- Presses a mains cord against a plastic saddle, so that a pull of 100 N never reaches the terminals. One in each strip, 10,000 a year.
- Cord: PVC sheath, 8.4 across; other makes run from 7.4 to 9.4.
- Datum: the saddle's face. The cord rests in seats 6.0 deep in two ribs, each 2 thick, with a gap of 3 between them along the cord.
- Screws: two 2.9 x 13 tapping screws, 7.8 either side of the cord's centre, into the saddle; heads 5.5 across.
- At the 8.4 cord the sheath should be squeezed to about 6, with travel left for a thin one.
- Flame-retardant, and without sharp edges on the sheath.

Squeezing the cord between three offset ribs bends it slightly as well as pinching it, so the bar gets a single rib that faces the gap in the saddle. It is 2 wide in a gap of 3.

The rib stands 1.5 proud. With the sheath at 6.0, the bar is still 1.5 off the saddle; screwed right down, it would close to 4.5, which serves the thin cords. The squeeze on an 8.4 cord is 2.4 / 8.4 = 29%. Whether that holds 100 N must be tested.

The rib's crest is rounded by 0.5 to spare the sheath. The bar's long edges press on it too: seat and bar leave 6.0 + 1.5 = 7.5 for a cord of 8.4, and square edges would dig into the sheath by up to 0.9. So the bar's rim on the rib's side is rounded by 0.5 as well, in the rib's half of the mould. The bar is 21.6 x 7 and 3.5 thick, with clearance holes of 3.2.

PA6-GF30 V0 insulates and moulds in two halves: bar and holes in one, rib and rounded rim in the other.

The model, in CadQuery:

```python
"""Cord clamp. z = 0 is the bar's face, 1.5 off the saddle's face at the 8.4 cord; the rib points to +z, toward the saddle."""

import cadquery as cq

DRAFT = 0.5
CLEAR_D = 3.2
CORD_D = 8.4
BITE = 1.5
RIB_T = 2
CLAMP_L, CLAMP_W, CLAMP_T = 21.6, 7, 3.5
CLAMP_SCREW_X = 7.8


def both_sides(x):
    return [(x, 0), (-x, 0)]


outline = cq.Sketch().rect(CLAMP_L, CLAMP_W).vertices().fillet(RIB_T)
plate = cq.Workplane("XY").placeSketch(outline).extrude(-CLAMP_T, taper=DRAFT)
plate = plate.faces(">Z").edges().fillet(0.5)  # the rim presses on the sheath too

rib = (
    cq.Workplane("XY")
    .rect(CORD_D, RIB_T)
    .extrude(BITE, taper=10)
    .faces(">Z")
    .edges()
    .fillet(0.5)
)

clamp = plate.union(rib)

result = (
    cq.Workplane("XY")
    .add(clamp.val())
    .pushPoints(both_sides(CLAMP_SCREW_X))
    .hole(CLEAR_D)
)
```
